- Upper chassis plate of an analyzer: optics and electronics on top, chip drawer below. Coordinates (x from middle,y from front).
- Posts M6 (±235,145/465); shell brackets M4 (±230,55).
- Optical head: M4 (20,165) (34,187), 4 mm dowels (20,187) (34,165). Its 34 mm gear drops through at (0,176) and meshes at (0,138) with the focus motor's: pilot 22, M2.5 23 square.
- Drawer: hangers M4 (±104,99/359) (104,239) (-104,219); stops M5 (±68,85.75/298.05); detent M8 (-50,94.4); lock M3 (22.5,276/296); ejector M4 (-66/-50,329); switch M3 (22.9,322.6) (47.2,320.4). Its leads loop through x -43 to 5, y 260 to 408.
- M3: controller 170x80 (0,456) plus (0,416/496); voltage board 140x120 (-135,155); supply 77x105 (-167,320); clamp for the drawer's leads (-38/0,252).
- M4: pump (144/196,110); valves (127,194/238); door switch (±11,85); earth screws (-205,415/440/465) (-230,370) (-12,203).
- Three 50 mm cable bushes for 6 mm plate: (-118,468) (120,460) (53,353).
- Free: x ±248, y to 504; shell recess x ±115 to y 71; button wires (-198,50).
- 50 N down on the open drawer at y -126.
- 300 yearly.

About twenty units bolt to one flat plate, so I take 6 mm aluminium tooling plate, laser-cut, then drilled and tapped. The cable bushes snap into that thickness, and it gives M4 threads 1.5 diameters, so most units need no nuts.

The focus gears need their 38 mm distance. The optical head's dowels press into 3.98 mm reamed holes and the motor's pilot sits in a 22.1 mm hole, all in this plate. A 36 mm hole lets the 34 mm gear through when the head is lowered on.

A hand on the open drawer loads the two front hanger screws with 50 x 485 / 260 = 93 N together, which M4 threads of this depth hold easily.

The plate is 490 mm wide and ends at y 500, clear of the rear panel. A front bay 244 mm wide, back to y 73, clears the shell's recess. A 48 x 148 mm window passes the drawer's loop, and a notch in the front edge clears the button's wires. Paired 4.5 mm holes take cable ties.

The part in FreeCAD (millimetres):

```python
"""Deck."""

from math import sqrt
import FreeCAD as App
import Part
from FreeCAD import Vector

UP = Vector(0, 0, 1)
DOWN = Vector(0, 0, -1)
RIGHT = Vector(1, 0, 0)
BACK = Vector(0, 1, 0)
SIDES = (-1, 1)
CLEAR = {2: 2.4, 2.5: 2.9, 3: 3.4, 4: 4.5, 5: 5.5, 6: 6.6}  # clearance holes; tapped holes are drawn at the thread's size
TIGHT = {3: 2.98, 4: 3.98, 5: 4.98}  # reamed for pins that are pressed in


def grid(dx, dy, x=0, y=0):
    """The corners of a rectangle about x, y, or a pair of points if one side is 0."""
    return sorted({(x + i * dx / 2, y + j * dy / 2) for i in SIDES for j in SIDES})


def at(x, y, way=UP, x_dir=RIGHT):
    return App.Placement(Vector(x, y, 0), App.Rotation(x_dir, way.cross(x_dir), way))


KEY_X = -198
SHEET = 2
GUARD_BOLTS = grid(22, 0)
GUARD_Y = 85
DECK_T = 6
PANEL_Y = 506
BOSS_Y, BAY_X, BAY_Y, DECK_X, ANGLE_HOLE = 40, 122, 73, 245, 15
POSTS = grid(470, 320, 0, 305)
ANGLES = grid(460, 0, 0, BOSS_Y + ANGLE_HOLE)
CHIP_Y = 174
WINDOW_Y = 2
DRAWER_X = 72
DRAWER_OUT = 200
SLIDE_Y = 230
SLIDE_T = 10
SLIDE_HOLES = (-113, 15, 111)
HANGER_HOLE, HANGER_BOLTS, HANGER_SHIFT = 22, (-130, 10, 130), (SLIDE_HOLES[0] + SLIDE_HOLES[2]) / 2
STRIKER_X = 58
STRIKER_Y = 290
STRIKER_T = 3
OVERTRAVEL = 0.8
BALL_R, DETENT = 2.25, 0.5  # a ball drops behind the left striker and holds the drawer out with about 19 N
BALL = at(8 - STRIKER_X, STRIKER_Y + STRIKER_T - DRAWER_OUT + sqrt(DETENT * (2 * BALL_R - DETENT)), DOWN)
EJECTOR_HEAD = 3
EJECTOR_SPRING = 25
GUIDE_L = 16
GUIDE_BOLTS = grid(16, 0)
LOCK_BOLTS = grid(0, 20, -20)
SWITCH_HOLES = [(-11.1, 5.15), (11.1, -5.15)]
LEVER_L = 50
LEVER_TOP = 0.9
LEVER_SET = 1.8
LEVER = App.Placement(Vector(-11.5, 8.2, 0), App.Rotation(UP, LEVER_SET))
LEVER_TIP = LEVER.multVec(Vector(LEVER_L, LEVER_TOP, 0))
CLAMP_X = -19
CLAMP_BOLTS = grid(38, 0)
SADDLE_EDGE = 8
HANGERS = [at(s * (DRAWER_X + SLIDE_T), SLIDE_Y + HANGER_SHIFT, DOWN, Vector(0, s, 0)) for s in SIDES]
GUIDE = at(-STRIKER_X, STRIKER_Y + STRIKER_T + EJECTOR_HEAD + EJECTOR_SPRING + GUIDE_L / 2)
LOCK = at(STRIKER_X - 15.5, STRIKER_Y - 4, DOWN)
SWITCH = at(STRIKER_X + 5, STRIKER_Y + STRIKER_T, DOWN) * App.Placement(Vector(), App.Rotation(UP, 30)) * at(-LEVER_TIP.x, -LEVER_TIP.y)
CLAMP = at(CLAMP_X, 252)
STOP_HEAD = 8.5
PILOT = 22
HEAD = at(0, CHIP_Y + WINDOW_Y)
HEAD_BOLTS = [(20, -11), (34, 11)]
HEAD_DOWELS = [(20, 11), (34, -11)]
MODULE = 1
BARREL_TEETH = 32
WHEEL_TEETH = 44
FOCUS_MOTOR, FOCUS_BOLTS = HEAD * at(0, -MODULE * (BARREL_TEETH + WHEEL_TEETH) / 2, DOWN), grid(23, 23)  # NEMA 11
MANIFOLD = at(135, 216)
MANIFOLD_BOLTS = grid(0, 44, -8)
PUMP = at(170, 110)
PUMP_BOLTS = grid(52, 0)
SUPPLY = at(-167, 320, UP, BACK)
SUPPLY_BOLTS = grid(105, 77)
EARTH_X = -205
DECK_EARTH = [(EARTH_X + x, y) for x, y in ((0, 440), (0, 415), (0, 465), (-25, 370))]
LOOP_EARTH = (-12, 203)
GUARD = at(0, GUARD_Y)
BUSH_D, BUSHES = 50, [(-118, 468), (120, 460), (53, 353)]
CONTROLLER = at(0, 456)
CONTROLLER_BOLTS = grid(170, 80) + grid(0, 80)
HV_BOARD = at(-135, 155)
HV_BOLTS = grid(140, 120)
TIES = {  # cable ties pass through two holes: x, y, and the way that the cable runs
    "keys1": (-72, 350, BACK), "keys2": (-125, 246, RIGHT), "keys3": (-222, 205, BACK), "keys4": (-222, 100, BACK), "hv1": (-55, 305, BACK), "hv2": (-150, 233, RIGHT),
    "optics1": (15.5, 345, BACK), "optics2": (25, 258, BACK), "air": (150, 335, BACK), "lock": (45, 385, BACK), "pump1": (170, 395, RIGHT), "pump2": (205, 285, BACK),
    "pump3": (210, 165, BACK), "door1": (120, 360, BACK), "door2": (120, 275, BACK), "door3": (120, 150, BACK),
    "door4": (80, 108, RIGHT), "heater3": (-122, 224, RIGHT),
}


def box(x0, x1, y0, y1, z0, z1, r):
    """A block between limits, its upright corners rounded by r."""
    block = Part.makeBox(x1 - x0, y1 - y0, z1 - z0, Vector(x0, y0, z0))
    return block.makeFillet(r, [e for e in block.Edges if e.BoundBox.ZLength > (z1 - z0) / 2])


def holes(d, depth, places):
    return [Part.makeCylinder(d / 2, depth, Vector(p.x, p.y, 0)) for p in places]


DRAWER_STOPS = [(s * (STRIKER_X + 10), STRIKER_Y + y) for y in (-DRAWER_OUT - STOP_HEAD / 2, STRIKER_T + OVERTRAVEL + STOP_HEAD / 2) for s in SIDES]
HANGER_SEATS = [(x, HANGER_HOLE) for x in HANGER_BOLTS]
TIE_HOLES = [p for x, y, way in TIES.values() for p in grid(9 * way.y, 9 * way.x, x, y)]

DECK = App.Placement()
patterns = [(CLEAR[6], DECK, POSTS), (4, DECK, ANGLES), (CLEAR[4], HEAD, HEAD_BOLTS), (TIGHT[4], HEAD, HEAD_DOWELS), (36, HEAD, [(0, 0)]), (BUSH_D, DECK, BUSHES),
            (CLEAR[4], GUIDE, GUIDE_BOLTS), (3, LOCK, LOCK_BOLTS), (3, CLAMP, CLAMP_BOLTS), (4, MANIFOLD, MANIFOLD_BOLTS), (4, PUMP, PUMP_BOLTS),
            (CLEAR[3], SUPPLY, SUPPLY_BOLTS), (3, CONTROLLER, CONTROLLER_BOLTS), (3, HV_BOARD, HV_BOLTS), (3, SWITCH, SWITCH_HOLES), (4, GUARD, GUARD_BOLTS),
            (8, BALL, [(0, 0)]), (PILOT + 0.1, FOCUS_MOTOR, [(0, 0)]), (CLEAR[2.5], FOCUS_MOTOR, FOCUS_BOLTS),
            *[(4, h, HANGER_SEATS) for h in HANGERS], (4, DECK, [*DECK_EARTH, LOOP_EARTH]), (5, DECK, DRAWER_STOPS), (CLEAR[4], DECK, TIE_HOLES)]

deck = box(-DECK_X, DECK_X, BOSS_Y + SHEET, PANEL_Y - 6, 0, DECK_T, 4)
cuts = [box(-BAY_X, BAY_X, 0, BAY_Y, 0, DECK_T, 4)]
for window in ((CLAMP_X - 24, CLAMP_X + 24, CLAMP.Base.y + SADDLE_EDGE, 408), (KEY_X - 16, KEY_X + 16, 30, 62)):  # for the drawer's loop; for the lower button
    cuts.append(box(*window, 0, DECK_T, 2))
for d, frame, points in patterns:
    cuts += holes(d, DECK_T, [frame.multVec(Vector(x, y, 0)) for x, y in points])

result = deck.cut(cuts)
Part.show(result)
```
